The deck is the top of a lifting carrier: a tray of 300 kg rests on it. It passes between stand legs 700 mm apart. 200 a year.

Datum: the centre; x across, y along.
- Below: a slewing ring with eight M8 screws on a 196 mm circle, first at 22.5 degrees, and 8 mm locating pins at y = ±98. The pin at y = -98 has a collar 11 mm across, 2 mm high. An M8 switch target goes at x = -58, y = 154.
- Above: tray pads centred at x = ±272, y = ±250, and two tray pins with 14 mm spigots at x = ±140, screwed from below.
- Edge skirts: M5 from below at x = ±160, y = ±404, and at x = ±284, y = ±60 and ±320. A dust sleeve: six M5 on a 364 mm circle.
- A camera looks up through the middle, 100 mm clear. Screws at x, y = ±99 need grease from above.

The load may sit 120 mm off centre. The lift stalls at 9 kN. The 170 kg carrier is hoisted by its deck.

The tray loads the deck far outside its ring, so bending decides. I choose 12 mm 6061-T6 plate, 600 x 840 mm, laser-cut and finished on the router.

The pads stand 174 mm outside the bolt circle. With the load 120 mm off, one side carries 2.1 kN. If only 260 mm of width works, that is 59 MPa. A stall at 9 kN, as far off centre, puts 6.5 kN on one side and gives 6.5 kN x 174/6,240 = 181 MPa, still under the yield of 240 MPa.

Ring screws are countersunk from above and pin screws from below, so no screw head stands proud under the tray. The tray pins sit in 14 mm pockets, 3.5 mm deep, which take their side load off the screws. One locating hole has a 12 x 2.2 mm counterbore for the collar.

The 12 mm thickness takes M5 threads for skirts and sleeve, and four M10 threads at x, y = ±150 for eye bolts. Four 7 mm holes admit a grease gun. The camera's hole is 110 mm.

Corners are cut by 38 mm and the top edge is rounded to 4 mm. Black powder coat; threads, locating holes, pin pockets and the slewing ring's seat are masked, as the coat would close the fits and creep under the ring.

The model, in FreeCAD:

```python
"""Deck plate."""

import math
import FreeCAD as App
import Part
from FreeCAD import Vector

SIDES = (-1, 1)  # left, right
Z = Vector(0, 0, 1)
CLEAR = {3: 3.4, 4: 4.5, 5: 5.5, 6: 6.6, 8: 9, 10: 11}  # ISO 273 medium clearance holes
DOWEL_D = 8
DIAMOND_SEAT = 12
DIAMOND_SUNK = 2.2
SLEEVE_PCD = 364
MODULE = 2
CENTRAL_TEETH = 116
SCREW_TEETH = 24
SCREW_R = MODULE * (CENTRAL_TEETH + SCREW_TEETH) / 2
RING_OUTER_PCD = 196
ZERO_AT = (-58, 154)
DECK_X = 300
DECK_CUT = 38
DECK_T = 12
DECK_EDGE = 4
SKIRT_T = 2
DECK_Y, DECK_BORE, DECK_SINK = 420, 110, 18
SKIRT_SCREWS = [(x, -DECK_Y + 16) for x in (-160, 160)] + [(s * (DECK_X - 16), y) for s in SIDES for y in (-320, -60)]
EYE_BOLTS, GREASE_D = [(s * 150, e * 150) for s in SIDES for e in SIDES], 7  # M10 threads to hoist the robot by (DIN 580), and holes for a grease gun
TRAY_PIN_X = 140
TRAY_PIN_PILOT = 14
TRAY_PIN_SUNK = 3


def circle_of(pcd, count, first=0):
    return [(pcd / 2 * math.cos(math.radians(first + 360 * k / count)), pcd / 2 * math.sin(math.radians(first + 360 * k / count))) for k in range(count)]


def holes(points, diameter, bottom=-1, depth=DECK_T + 2):
    return [Part.makeCylinder(diameter / 2, depth, Vector(x, y, bottom)) for x, y in points]


def countersinks(points, z, direction):
    """90 degree countersinks that narrow from height z along direction."""
    wide, narrow = DECK_SINK / 2, CLEAR[8] / 2
    return [Part.makeCone(wide, narrow, wide - narrow, Vector(x, y, z), direction) for x, y in points]


SCREW_AT = circle_of(2 * SCREW_R, 4, 45)

corners = [(-DECK_X, DECK_CUT - DECK_Y), (DECK_CUT - DECK_X, -DECK_Y), (DECK_X - DECK_CUT, -DECK_Y), (DECK_X, DECK_CUT - DECK_Y)]
corners += [(-x, -y) for x, y in corners]
pins = [(s * TRAY_PIN_X, 0) for s in SIDES]
ring_screws = circle_of(RING_OUTER_PCD, 8, 22.5)

outline = Part.makePolygon([Vector(x, y, 0) for x, y in corners + corners[:1]])
plate = Part.Face(outline).extrude(Z * DECK_T)
plate = plate.makeFillet(4 * SKIRT_T, [e for e in plate.Edges if e.BoundBox.ZLength > DECK_T / 2])
plate = plate.makeFillet(DECK_EDGE, [e for e in plate.Edges if e.CenterOfMass.z > DECK_T - 0.01])

cuts = holes([(0, 0)], DECK_BORE)  # the tray camera's view
cuts += holes(ring_screws + pins, CLEAR[8])
cuts += countersinks(ring_screws, DECK_T, -Z) + countersinks(pins, 0, Z)
cuts += holes(circle_of(RING_OUTER_PCD, 2, 90), DOWEL_D)
cuts += holes([(0, -RING_OUTER_PCD / 2)], DIAMOND_SEAT, 0, DIAMOND_SUNK)
cuts += holes(SKIRT_SCREWS + [(-x, -y) for x, y in SKIRT_SCREWS] + circle_of(SLEEVE_PCD, 6), 5)
cuts += holes([ZERO_AT], 8)
cuts += holes(EYE_BOLTS, 10)
cuts += holes(SCREW_AT, GREASE_D)  # over the lift screws and, an eighth of a turn on, over the turntable's pinion
cuts += holes(pins, TRAY_PIN_PILOT, DECK_T - TRAY_PIN_SUNK - 0.5, TRAY_PIN_SUNK + 0.5)

result = plate.cut(cuts).removeSplitter()
Part.show(result)
```
